- End cap of a tool spindle's coolant feed. It holds a sliding seal piston and brings coolant in behind it.
- Datum: spindle axis and the rear cover's end face.
- Rear cover: 15 mm bore, 4 mm deep, for centring. Four M3 threads for the cap's screws, 9.5 mm to either side of the axis and 4.5 mm above and below it. Coolant arrives through a 3 mm hole, 12.2 mm from the axis: 10.9 mm above it and, seen from behind, 5.5 mm to the right. Two 3.5 mm drains, above and below the axis and 3 mm ahead of the face, take leakage from the seal.
- Piston: 8 mm stem with an O-ring, ending 2 mm behind the face. Its 13 mm head has flats 11 mm apart and lies from 4.15 to 1.65 mm ahead. It must slide a few tenths but not turn, though a spinning ring rubs on it.
- Spring behind the stem: 7.6 mm outside, 2.8 mm long when fitted.
- Pressure: 80 bar.
- Room: 20 mm behind the face.
- Emulsion and chips outside. 300 wanted yearly; it comes off to change the seal.

Everything here turns on one 8 mm bore in which the piston slides and seals. It is turned together with the 15 mm spigot, so the piston stays in line with the spindle. The material is 42CrMo4, phosphated.

The bore ends 4.85 mm behind the joint, which leaves the spring its 2.8 mm. A slot 11.2 mm wide across the spigot takes the piston's flats and stops it turning. The slot runs up and down, so its open ends also let leakage out to the drains.

Coolant enters inside an O-ring in a pocket 7 mm across, then meets a 3.3 mm drilling from the rim to the centre. Both ways are straight, and an M4 plug shuts the outer end.

At 80 bar the bore pushes the cap off with 8 x 50 = 400 N and the O-ring pocket with 8 x 38, about 310 N. Four M3 screws share that, with the most on the one nearest the pocket. The disc is 36 mm across and 9 mm thick, which leaves about 2 mm of metal behind the cross drilling.

CAD program (build123d, mm):

```python
"""Rear cap."""

from collections import namedtuple
from build123d import *

Holes = namedtuple("Holes", "places along d depth thread counterbore countersink reamed", defaults=(None, None, None, False))
Z = Vector(0, 0, 1)
GAP = 0.1
LEAD, LEAD_D = 0.7, 0.8  # 30 degree lead-in for bearings and seals: its length, and what it takes of the diameter
FINE_GLAND = 0.75
POINT = 0.18
REAR = 55.5
TAIL_BEARING = (15, 35, 11.75, 11, 10)
SEAL_RING = (6, 9, 2)
SEAL_SPRING = (5.5, 7.6, 2.8)
SPIGOT_L = 2.5
TAIL_X = REAR - SPIGOT_L + TAIL_BEARING[2]  # back of that bearing's cone
BACK_L = 19
CAP_D, CAP_T, CAP_CHAMFER = 36, 9, 1
CAP_SPIGOT, CAP_SCREWS = (15, 3.7), [(y, z) for y in (-9.5, 9.5) for z in (-4.5, 4.5)]
CROSSING, CROSSING_GLAND_D = Vector(12, 24), 7  # where coolant passes into the rear cover
CAP_WAY = CROSSING.normalized()
CAP_CROSSING = 12.2 * CAP_WAY  # and on into the cap
RING_SUNK = 1.7
STEM_D = 8
STEM_PLAY = 0.04
TAIL_HEAD = 5
PISTON_FLATS = 11
PISTON_L = 6.2
PISTON_X = TAIL_X + TAIL_HEAD + 2 * (SEAL_RING[2] - RING_SUNK)
CAP_SLOT, CAP_FLOOR = (PISTON_FLATS + 2 * GAP, 2.7), PISTON_X + PISTON_L + SEAL_SPRING[2] - REAR - BACK_L
CAP_HOLES = {
    "screw holes": Holes([(*p, CAP_T) for p in CAP_SCREWS], -Z, 3.4, CAP_T + 0.5, counterbore=(6, 4.8)),
    "inlet": Holes([CAP_CROSSING], Z, 3, 5.2),
    "gallery": Holes([CAP_WAY * CAP_D / 2 + 5.2 * Z], -CAP_WAY, 3.3, CAP_D / 2 + 1, (4, 0.7, 5.2)),
}


def spun(*points, mode=Mode.ADD, on=Plane.XY):
    """Revolves an outline of (diameter, z) about the normal of a plane."""
    with BuildSketch(on.location * Plane.XZ.location) as outline:
        Polygon(*[(d / 2, z) for d, z in points], align=None)
    revolve(outline.sketch, Axis(on.origin, on.z_dir), mode=mode)


def drill(*groups):
    """Sinks each group of holes, with its point, thread, counterbore and countersink."""
    for h in groups:
        steps = [step for step in (h.counterbore, h.thread and h.thread[::2], (h.d, h.depth)) if step]
        mouth = h.countersink or steps[0][0]
        wall, top = [(mouth, 0)] * bool(h.countersink), (mouth - steps[0][0]) / 2
        for d, depth in steps:
            wall, top = [*wall, (d, top), (d, depth)], depth
        for place in h.places:
            spun((0, -h.d), (mouth, -h.d), *wall, (0, h.depth + (0 if h.reamed else POINT * h.d)),
                 mode=Mode.SUBTRACT, on=Plane(place, z_dir=h.along))


def lead_in(d, mouth, along):
    spun((0, 0), (d + LEAD_D, 0), (d, LEAD), (0, LEAD), mode=Mode.SUBTRACT, on=Plane(mouth, z_dir=along))


spigot, reach, rim = CAP_SPIGOT[0] - STEM_PLAY, CAP_SPIGOT[1], CAP_D - 2 * CAP_CHAMFER
with BuildPart() as cap:
    spun((0, CAP_FLOOR), (STEM_D, CAP_FLOOR), (STEM_D, -reach), (spigot, -reach), (spigot, 0), (rim, 0), (CAP_D, CAP_CHAMFER),
         (CAP_D, CAP_T - CAP_CHAMFER), (rim, CAP_T), (0, CAP_T))
    with Locations((0, 0, -reach)):
        Box(CAP_SLOT[0], CAP_D, 2 * CAP_SLOT[1], mode=Mode.SUBTRACT)
    lead_in(STEM_D, (CAP_SLOT[1] - reach - LEAD / 2) * Z, Z)
    with Locations(CAP_CROSSING):
        Hole(CROSSING_GLAND_D / 2, FINE_GLAND)
    drill(*CAP_HOLES.values())

result = cap.part
```
